Lagging is needed for the round steam chamber of a benchtop autoclave, which wears a heating mat at up to 140 °C and measures 367 mm across it. From the front end of the shell, 22 mm bosses and cable outlets stand in a row on the right at 72, 115, 202, 260, 330 and 430 mm, with a 30 mm boss at 158 mm and another underneath at 28 mm; all the bosses end 17.5 mm above the mat, and the rear head's crown is 582 mm back, where a flat pad will close the end. After lagging, a sheet cradle with a 394 mm opening is slid on from the rear to 490 mm, and a 100 mm wide tab at the bottom of that opening must reach the bare shell; yearly need, 300.

The lagging is glass-fibre felt, which stands the mat's 140 °C, die cut flat and wrapped on with silicone adhesive. The cradle's opening leaves 13.5 mm over the mat. A 12 mm felt fits with 1.5 mm to spare, and the bosses still stand 5.5 mm proud for their fittings.

The blanket is 583 mm long, so its rear edge comes level with the crown and gives the flat pad a ring to sit on. The windows are square and 2 mm larger than each boss or outlet. The narrowest strip between two of them is 15 mm.

At the bottom a notch 118 mm wide runs from 485 mm right out through the rear edge. A closed window would stop the cradle's tab from sliding in. The seam, about 3 mm open, lies on the left, opposite the row of bosses, so it cuts no window.

The part in CadQuery (millimetres):

```python
"""Blanket; z runs to the rear, with the shell's front end at z = 50, +x is to the right and +y is down."""

from math import degrees
import cadquery as cq

BORE_R = 179
WALL = 3
SHELL_Y = 50
SHELL_R = BORE_R + WALL
MAT_T, LAGGING, LAGGING_END = 1.5, 12, 633
SMALL_BOSS = 22
LARGE_BOSS = 30
PORTS = {"air": (0, 165, SMALL_BOSS), "gauge": (0, 252, SMALL_BOSS), "steam": (0, 380, SMALL_BOSS), "lock": (0, 122, SMALL_BOSS),
         "probe": (0, 208, LARGE_BOSS), "drain": (90, 78, LARGE_BOSS)}  # angle, z, boss
PODS = {"sensor": (0, 310, 22), "power": (0, 480, 22)}
CRADLE_Y = 540


def sector(r0, r1, z0, z1, middle, angle):
    return (
        cq.Workplane("XZ")
        .moveTo(r0, z0)
        .rect(r1 - r0, z1 - z0, centered=False)
        .revolve(angle, (0, 0, 0), (0, 1, 0))
        .rotate((0, 0, 0), (0, 0, 1), middle - angle / 2)
    )


def rolled(r, t, z0, z1, angle, windows=()):
    """Sheet rolled about z with its seam toward -x; a window is (angle, z, width, length)."""
    part = sector(r, r + t, z0, z1, 0, angle)
    for middle, z, width, length in windows:
        part = part.cut(sector(r - 1, r + t + 1, z - length / 2, z + length / 2, middle, degrees(width / (r + t / 2))))
    return part


BLANKET = (SHELL_R + MAT_T, LAGGING, SHELL_Y, LAGGING_END, 359,
           [(angle, y, d + 2, d + 2) for angle, y, d in (PORTS | PODS).values()] + [(90, CRADLE_Y + 45, 118, 100)])

result = rolled(*BLANKET)
```
